This is the pivot of a robot arm's joint, held at both ends in plastic caps while the arm turns on it. Positions are along its axis from the joint's middle.

- It ends against a cap's floor at +13 mm and level with a washer's seat at −15 mm.
- An M3 × 8 screw enters each end: 5.5 mm deep at the plus end and 7.2 mm at the other.
- Caps and gear support it beyond +6.2 and −9.2 mm.
- Two plastic bushes, bore 6.04 mm, run on it from 0 to +6 and from −9 to −3 mm.
- The gear on it has a 6 mm bore.
- Cross load between the supports: up to 420 N. Swing: 240° at most, up to 60°/s.
- Indoors, ungreased.
- Yearly need: 80.

Plastic bushes want a smooth, rustless surface, and both ends need threads, so I turn the axle from stainless steel 303, which cuts cleanly.

It is 28 mm long and 5.97 mm across. That slides through the gear's 6 mm bore and leaves 0.07 mm in the bushes. M3 threads go 8 mm deep from each end, more than either screw needs, and a 2.5 mm bore joins them, so one drill size serves both.

With the whole 420 N at the middle of the 15.4 mm span, the moment is 420 × 15.4/4 = 1,617 N mm. The hollow section has a modulus of 20.2 mm³, which gives 80 MPa, about a third of the steel's yield. The ends have 0.4 mm chamfers that lead the axle through bushes and gear. Both ends are alike, so it can't go in the wrong way.

CAD program (build123d, mm):

```python
"""Joint axle, along z. The origin is the axle's own middle, which lies at -1 mm from the joint's middle."""

from build123d import *

AXLE_D = 6
AXLE_L = 28


def outline(points, plane=Plane.XZ):
    with BuildSketch(plane) as sketch:
        Polygon(*points, align=None)
    return sketch.sketch


def turned(profile):
    """A round piece from its half section, as (radius, z)."""
    with BuildPart() as piece:
        revolve(outline(profile), Axis.Z)
    return piece.part


AXLE_FIT, AXLE_THREAD = AXLE_D - 0.03, 8

r, z = AXLE_FIT / 2, AXLE_L / 2

result = turned([(1.5, -z), (r - 0.4, -z), (r, 0.4 - z), (r, z - 0.4), (r - 0.4, z), (1.5, z), (1.5, z - AXLE_THREAD), (1.25, z - AXLE_THREAD), (1.25, AXLE_THREAD - z), (1.5, AXLE_THREAD - z)])
```
